Two steel plates in a small padlock, each 1.0 mm thick, must be held 10.6 mm apart between their facing sides, for good. This pin does that, and moving parts run on it. The plates have 1.9 mm holes for it.

Two of the same pin go into each lock. On one, six thin brass levers turn, with 2.65 mm holes. The other stops the ends of six light springs, under 1 N each. Two sliding bolts with slots 2.75 mm wide are guided by both pins and move with about 10 N. The strong pull on the shackle goes elsewhere.

Behind the rear plate there is 0.6 mm to the case's floor, and the plate should stand on whatever sticks out there. In front of the other plate there is 0.8 mm. The inside gets damp. We need 600,000 a year.

At 600,000 a year with light loads, a cold-headed pin is the natural choice. I use C10C heading steel, zinc plated and left unhardened so that its ends can be riveted.

The body is 2.5 mm in diameter, which gives the levers 0.15 mm of play. Its length of 10.6 mm between shoulders sets the distance between the plates, with no separate spacer.

Each end has a 1.8 mm tenon that passes the 1.9 mm hole and is riveted to a head 2.8 mm across and 0.6 high. The rear head just fills the gap to the case's floor, so the plate stands on it. The front head leaves 0.2 mm free. Both ends are alike, so the pin can't be put in the wrong way round.

The part in CadQuery (millimetres):

```python
"""Long pin."""

import cadquery as cq

WALL = 1
END_FLOAT = 0.4
RIVET_H, BASE_T, BOLT_T, SPACER_T, LEVER_T, COVER_T = 0.6, 1, 1.5, 0.4, 0.8, 1
CODE = (4.8, 6.8, 3.8, 2.8, 3.8, 5.8)  # the key's lever steps from its axis, tip first
LAYER_PLAY = END_FLOAT / (2 * len(CODE) + 3)
PITCH = SPACER_T + LEVER_T + 2 * LAYER_PLAY
BASE_Z = WALL + RIVET_H
DECK_Z = BASE_Z + BASE_T
SECOND_Z = DECK_Z + LAYER_PLAY
MAIN_Z = SECOND_Z + BOLT_T + LAYER_PLAY
SPACER_Z = MAIN_Z + BOLT_T + LAYER_PLAY
COVER_Z = SPACER_Z + len(CODE) * PITCH
PIN_D = 2.5
TENON_D = 1.8
RIVET_D = 2.8
length = COVER_Z - DECK_Z
plates = (BASE_T, COVER_T)

pin = cq.Workplane("XY").circle(PIN_D / 2).extrude(length)
for end, t in zip(("<Z", ">Z"), plates):
    pin = (
        pin.faces(end).workplane()
        .circle(TENON_D / 2).extrude(t)
        .faces(end).workplane()
        .circle(RIVET_D / 2).extrude(RIVET_H)
        .edges(end).fillet(0.6 * RIVET_H)
    )

result = pin
```
